A housing is wanted for the aileron servo in a survey aircraft's starboard wing.

Datum: the servo's shaft axis, at the middle of its arm.
- Servo: 10 thick, lying flat; from 4 to 39 inboard, 22 forward to 8 aft. Two ears, 2 thick at its mid-height, with screws 21.5 inboard, at 25.5 forward and 11.5 aft. Its lead leaves inboard.
- Arm: 17 long, swings below the wing.
- Cover: 48 x 48 x 1, from 41 inboard to 7 outboard and 31 forward to 17 aft, flush with the lower skin; its outer face lies 6 below the datum. Two screws, one 35.5 inboard and 12.7 aft, the other 1.5 outboard and 26.7 forward.
- Screws of servo and cover: tapping screws 2.2 x 6.5, driven from below.
- Wing: about 24 thick at the front of this place and 16 at the rear; skins 1 mm, the lower one open for the cover.
- The upper skin must not run free over more than 30.
- Servo peak torque: 1 N m.
- The servo must be replaceable from below.
- 45 °C; 200 starboard frames a year.

At 1 N m the arm pushes with 1/0.017 = 59 N, and the two ear screws, 37 apart, take about 27 N each as a couple. A solid block round the servo, bonded to both skins, carries that easily.

The block reaches from 46 inboard to 12 outboard and from 33.5 forward to 22 aft, so there is a border round the cover for bonding to the lower skin. The servo goes in from below with 0.3 of play, under a roof 1.7 thick. Four pilot holes of 1.7 take tapping screws for servo and cover, and a way is open inboard for the lead.

Over the roof three ribs of 3 mm rise to the upper skin. They leave 23 free between them, inside the 30 allowed, and weigh less than a solid top.

Top and bottom follow the wing's curve, and the pocket has steps on several levels; sintered PA12 gives all that directly.

The part in CadQuery (millimetres):

```python
"""Starboard servo frame, in the wing's axes: x to port from the aircraft's middle, y aft, z up.

The brief's datum lies at (-741.4, 544.0, 1.5); the servo is pitched 2.3 degrees there, its rear up.
"""

import math
import cadquery as cq

GLUE = 0.15  # bond line
ROOT_X = 100
PANEL_X = 1130
SKIN = 1

CAMBER, WING_EDGE = 3, 2.3  # both skins run out to the trailing edge
WING_ROOT = (361, 640, 12)  # lead, trail, thickness in per cent of the chord
WING_END = (440, 624, 11)
AILERON_X = (630, 1129)
AILERON_CHORD = 45
AILERON_LINK_X = 742
HINGE_DROP = 0.6
SERVO, SERVO_SHAFT, SERVO_OFF, SERVO_EAR, SERVO_EAR_T = (10, 30, 35), 8, 4, 7, 2
AILERON_SERVO = 41
COVER_T = 1
COVER = (-41, 7, -31, 17)  # along the hinge and across it, from the servo's arm
SERVO_FRAME, FRAME_RIB = (COVER[0] - 5, COVER[1] + 5, COVER[2] - 2.5, COVER[3] + 5), 3  # in the wing


def wing_row(x):
    share = (x - ROOT_X) / (PANEL_X - ROOT_X)
    return [a + (b - a) * share for a, b in zip(WING_ROOT, WING_END)]


def foil_point(x, v, depth=0):
    """A point (y, z) of a four-digit section: v runs from -1 at the lower trailing edge through 0 at the nose to 1."""
    lead, trail, thick = wing_row(x)
    chord = trail - lead

    def skin(v):
        u = 1 - math.cos(v * math.pi / 2)
        half = thick / 20 * (0.2969 * math.sqrt(u) - 0.126 * u - 0.3516 * u ** 2 + 0.2843 * u ** 3 - 0.1036 * u ** 4)
        mean = CAMBER / 100 * (1 - ((u - 0.4) / (0.4 if u < 0.4 else 0.6)) ** 2)
        return cq.Vector(lead + chord * u, chord * mean + math.copysign(chord * half + WING_EDGE / 2 * u, v))

    along = (skin(min(v + 1e-4, 1)) - skin(max(v - 1e-4, -1))).normalized()
    return skin(v) + cq.Vector(along.y, -along.x) * depth


def round_nose(share):
    return math.acos(1 - share) * 2 / math.pi


def foil_wire(x, depth=0, upto=1, count=28):
    start, end = -round_nose(upto), round_nose(upto)
    points = [foil_point(x, start + (end - start) * k / count, depth) for k in range(count + 1)]
    return (
        cq.Workplane("YZ", origin=(x, 0, 0))
        .spline(points, parameters=list(range(count + 1)))
        .close()
        .val()
    )


def foil_z(x, y, way):
    lead, trail, _ = wing_row(x)
    return foil_point(x, way * round_nose((y - lead) / (trail - lead))).y


def wing_piece(x0, x1, depth, upto=1):
    return cq.Workplane(obj=cq.Solid.makeLoft([foil_wire(x, depth, upto) for x in (x0, x1)], True))


def hinge_point(x):
    y = wing_row(x)[1] - AILERON_CHORD
    return cq.Vector(x, y, foil_z(x, y, 1) - HINGE_DROP)


def aileron_servo():
    """The servo's plane: x along the hinge, its origin on the shaft, square to the lower skin."""
    a, b = (hinge_point(x) for x in AILERON_X)
    along = (b - a).normalized()
    origin = a + (b - a) * ((AILERON_LINK_X - a.x) / (b.x - a.x))
    hinge = cq.Plane(origin, along, along.cross(cq.Vector(0, 1, 0)))

    def skin(x, y):
        """Height of the lower skin over the hinge line."""
        p = hinge.toWorldCoords((x, y, 0))
        return foil_z(p.x, p.y, -1) - p.z

    front, rear = (skin((COVER[0] + COVER[1]) / 2, y - AILERON_SERVO) for y in COVER[2:])
    slope = (rear - front) / (COVER[3] - COVER[2])
    servo_z = front - slope * COVER[2] + COVER_T + SERVO[0] / 2 - 0.2
    return cq.Plane(
        hinge.toWorldCoords((0, -AILERON_SERVO, servo_z)),
        hinge.xDir,
        hinge.zDir - hinge.yDir * slope,
    )


SERVO_PLANE = aileron_servo()
SERVO_SCREWS = [(-SERVO_OFF - SERVO[2] / 2, y) for y in (SERVO_SHAFT - SERVO[1] - SERVO_EAR / 2, SERVO_SHAFT + SERVO_EAR / 2)]
COVER_SCREWS = [(COVER[0] + 5.5, COVER[3] - 4.3), (COVER[1] - 5.5, COVER[2] + 4.3)]


def block(x0, x1, y0, y1, z0, z1):
    return (
        cq.Workplane(SERVO_PLANE)
        .workplane(offset=z0)
        .moveTo((x0 + x1) / 2, (y0 + y1) / 2)
        .rect(x1 - x0, y1 - y0)
        .extrude(z1 - z0)
    )


def rods(points, d, start, end):
    return cq.Workplane(SERVO_PLANE).workplane(offset=start).pushPoints(points).circle(d / 2).extrude(end - start)


def servo_pocket():
    """Room for the servo, its ears, arm, lead and cover, and the pilot holes of their screws."""
    half, front, inboard = SERVO[0] / 2, SERVO_SHAFT - SERVO[1], -SERVO_OFF - SERVO[2]
    return [
        block(inboard - 0.3, COVER[1] - 1, front - 0.3, SERVO_SHAFT + 0.3, -20, half + 0.3),
        block(COVER[0] - 0.3, COVER[1] + 0.3, COVER[2] - 0.3, COVER[3] + 0.3, -20, -half),
        block(inboard + 10, -SERVO_OFF - 10, COVER[2] + 1.7, COVER[3] - 1.7, -20, SERVO_EAR_T / 2),
        block(-SERVO_OFF, COVER[1] - 1, front, 14, -20, 1),
        block(inboard - 12, inboard, front + 8, front + 22, -3.5, 3.5),
        rods(SERVO_SCREWS, 1.7, -half, half + 1),
        rods(COVER_SCREWS, 1.7, -half - 1, 2),
    ]


def make_port_servo_frame():
    """Three ribs on its roof are bonded to the upper skin, and leave 23 of it free"""
    inner, outer, front, rear = SERVO_FRAME
    frame = block(*SERVO_FRAME, -10, SERVO[0] / 2 + 2)
    for y in (front, (front + rear - FRAME_RIB) / 2, rear - FRAME_RIB):
        frame = frame.union(block(inner, outer, y, y + FRAME_RIB, 0, 30))
    frame = frame.intersect(wing_piece(AILERON_X[0], PANEL_X, SKIN + GLUE, 0.9))
    for room in servo_pocket():
        frame = frame.cut(room)
    return frame


port = make_port_servo_frame()

result = port.mirror("YZ")
```
